One of two uprights under the bridge beam of a dosing machine. Datum: foot of its inner face, on the centre line; x rearward, y outward, z up from the deck.

- It stands on a deck ledge 100 × 25.
- Foot bracket inside: M6 bolts from outside at x ±34.5, z 13 and 45.
- Beam inside, 100 wide, z 285 to 332: M4 at (±45, 328) and (±43, 297.5), M5 at (±45, 311).
- Beam cover on top at z 345: M4 at x ±43, y 12.5.
- Signal lamp outside: M4 at (±37, 127) and (0, 90).
- Cable duct on the rear edge: M4 at y 12, z 30 and 240.
- The lamp's 4 mm lead rises from the deck at y 16, hidden by a loose strip 56 × 1.52, set back 1.5.
- Loads: 250 N down, 70 N sideways at z 308.
- 200 a year.

The hidden lead and the loose strip call for a channel with two thin undercut grooves along the full height. Extrusion gives these directly, where milling would need a slotting cutter on every piece. So 6063-T6 profile is sawn to 345 mm, drilled, tapped and anodised.

The section has two thick edges joined by a 10 mm web. The edges hold the threads for lamp, duct and top cover. Alone they have an inertia of about 57,000 mm⁴, so 70 N at 308 mm bends the column 0.17 mm even without the beam's help.

The channel is 46 mm wide, and the strip slides down its grooves from above. The third lamp screw passes through the channel into the web.

A 2 mm relief down the inner face leaves two lands 22 mm wide, so the column seats on its edges and doesn't rock. The M6 heads sink 10 mm deep.

The part in CadQuery (millimetres):

```python
"""Near column. Here y points inward, against the brief's y: the inner face is at y = 0 and the outer one at y = -25."""

import math
import cadquery as cq

SHEET = 1.52
PITCH = {3: 0.5, 4: 0.7, 5: 0.8, 6: 1.0, 8: 1.25}  # ISO 261, coarse
CLEAR = {3: 3.4, 4: 4.5, 5: 5.5, 6: 6.6, 8: 9.0}  # ISO 273, medium
COUNTERBORE = {3: 6.2, 4: 7.6, 5: 9.5, 6: 11.0}
EDGE_BREAK = 0.3  # brushed onto the cut edges of pieces that are too large to tumble


def grid(us, vs):
    return [(u, v) for u in us for v in vs]


def both(half, middle=0):
    return (middle - half, middle + half)


def circle_of(d, angles):
    return [(d / 2 * math.cos(math.radians(a)), d / 2 * math.sin(math.radians(a))) for a in angles]


def around(centres, pattern):
    return [(a + u, b + v) for a, b in centres for u, v in pattern]


DECK_TOP = 220
COLUMN_W, COLUMN_T, COLUMN_H = 100, 25, 345
STRIP_SEEN, STRIP_W, STRIP_LIP = 53, 56, 1.5
CHANNEL_W, WEB = 46, 12  # cable channel behind the strip
COLUMN_BOLTS = grid(both(34.5), (13, 45))
LAMP_Z = 127
LAMP_BOLTS = circle_of(74, (0, 180, 270))
DUCT_FIXINGS = grid((-12,), (30, 240))
BEAM_Z = 505 - DECK_TOP
SMALL_PORTS, LARGE_PORTS = grid(both(45), (43,)) + grid(both(43), (12.5,)), grid(both(45), (26,))
COVER_SCREWS = grid(both(43), (-COLUMN_T / 2,))


def tap(body, face, pattern, m, depth):
    """A blind thread, with the tap drill running two pitches further."""
    body = body.copyWorkplane(face).pushPoints(pattern).hole(m, depth)
    return body.copyWorkplane(face).pushPoints(pattern).hole(m - PITCH[m], depth + 2 * PITCH[m])


def mirrored(half):
    """A section that is symmetric about its second axis, from the corners of one half."""
    return half + [(-u, v) for u, v in half[::-1]]


STRIP_Y = (STRIP_LIP - COLUMN_T, STRIP_LIP + SHEET - COLUMN_T)
COLUMN_SECTION = mirrored([(CHANNEL_W / 2, -WEB), (CHANNEL_W / 2, STRIP_Y[1] + 0.3), (STRIP_W / 2 + 0.2, STRIP_Y[1] + 0.3), (STRIP_W / 2 + 0.2, STRIP_Y[0]),
                           (STRIP_SEEN / 2, STRIP_Y[0]), (STRIP_SEEN / 2, -COLUMN_T), (COLUMN_W / 2 - 1, -COLUMN_T), (COLUMN_W / 2, 1 - COLUMN_T),
                           (COLUMN_W / 2, 0), (STRIP_W / 2, 0), (STRIP_W / 2, -2)])

outer = cq.Workplane("XZ", origin=(0, -COLUMN_T, 0))
top = cq.Workplane("XY", origin=(0, 0, COLUMN_H))
side = cq.Workplane("YZ", origin=(COLUMN_W / 2, 0, 0))


def column():
    body = cq.Workplane("XY").polyline(COLUMN_SECTION).close().extrude(COLUMN_H)
    body = (
        body.copyWorkplane(outer)
        .pushPoints(COLUMN_BOLTS)
        .cboreHole(CLEAR[6], COUNTERBORE[6], 10)
        .faces("<Y")
        .edges("%CIRCLE")
        .chamfer(EDGE_BREAK)
    )
    body = body.copyWorkplane(outer).pushPoints(around([(0, BEAM_Z)], SMALL_PORTS)).hole(CLEAR[4])
    body = body.copyWorkplane(outer).pushPoints(around([(0, BEAM_Z)], LARGE_PORTS)).hole(CLEAR[5])
    return tap(body, top, COVER_SCREWS, 4, 9)


post = column()
post = tap(post, outer, around([(0, LAMP_Z)], LAMP_BOLTS[:2]), 4, 10)
post = post.copyWorkplane(outer).pushPoints(around([(0, LAMP_Z)], LAMP_BOLTS[2:])).hole(4)
post = tap(post, side, DUCT_FIXINGS, 4, 8)

result = post
```
